Behind a cleaning robot trails a squeegee that must swing 30 degrees to each side. This upright pin is its pivot.

Datum: the underside of the boom that carries it, heights in mm.
- The boom is 40 thick. A polymer bush of 30 bore sits in each face, with a flange 42 in diameter and 2 thick outside.
- The squeegee's swing plate is 6 thick, with its top at -81 and a 20 mm hole. The pin is fixed to it for good.
- An M8 × 16 screw and a 40 × 3 washer close the top.
- The floor is at -145. If the squeegee snags, the drive can pull with 1,130 N at floor level.
- The pin also lifts the squeegee. Dirty water and detergent are always present.

300 a year.

The snag sets the size. At the boom's underside, 1,130 N × 145 mm makes 164 N m; a 30 mm section has 2,640 mm³, so it sees 62 MPa. The spigot at the plate sees 1,130 × 64 / 762 = 95 MPa, under half the yield of 304 stainless. That steel also stands the dirty water and welds to the swing plate.

The pin is turned from both ends, 129 mm long. A 19.8 mm spigot, as long as the plate is thick, drops into the plate's hole and is welded. Above it the body is 38 mm, so its shoulder seats on the plate and its upper end supports the lower bush's flange.

The running part is 29.96 mm in diameter. It stands 0.15 mm proud of the flanges at each end, so the washer clamps on the pin and the squeegee still turns freely. The M8 thread is 17 mm deep, for a screw that enters 13.

The model, in CadQuery:

```python
"""Kingpin, upright as fitted. z is measured from the floor: the brief's datum, the boom's underside, is at z = 145."""

import cadquery as cq

LIFT_AT = (-70, 165)
BOOM_H = 40
SWING_T = 6
KING_BUSH = (30, 34, 14, 42, 2)
PITCH_GAP = 2
RIB_Z = (24, 52)
TOP_T = 4
SQUEEGEE_TOP = RIB_Z[1] + TOP_T


def turned(profile):
    """Revolves a profile of (diameter, z) about z."""
    return cq.Workplane("XZ").polyline([(p[0] / 2, p[1]) for p in profile]).close().revolve(360, (0, 0, 0), (0, 1, 0))


BOOM_Z = (LIFT_AT[1] - BOOM_H / 2, LIFT_AT[1] + BOOM_H / 2)
SWING_Z = SQUEEGEE_TOP + PITCH_GAP
SWING_TOP, KING_PLAY = SWING_Z + SWING_T, KING_BUSH[4] + 0.15

d, shoulder, top = KING_BUSH[0] - 0.04, BOOM_Z[0] - KING_PLAY, BOOM_Z[1] + KING_PLAY
pin = turned([(0, SWING_Z), (19.8, SWING_Z), (19.8, SWING_TOP), (38, SWING_TOP), (38, shoulder), (d, shoulder), (d, top - 0.5),
    (d - 1, top), (8, top), (8, top - 17), (6.8, top - 17), (6.8, top - 22), (0, top - 24)])

result = pin
```
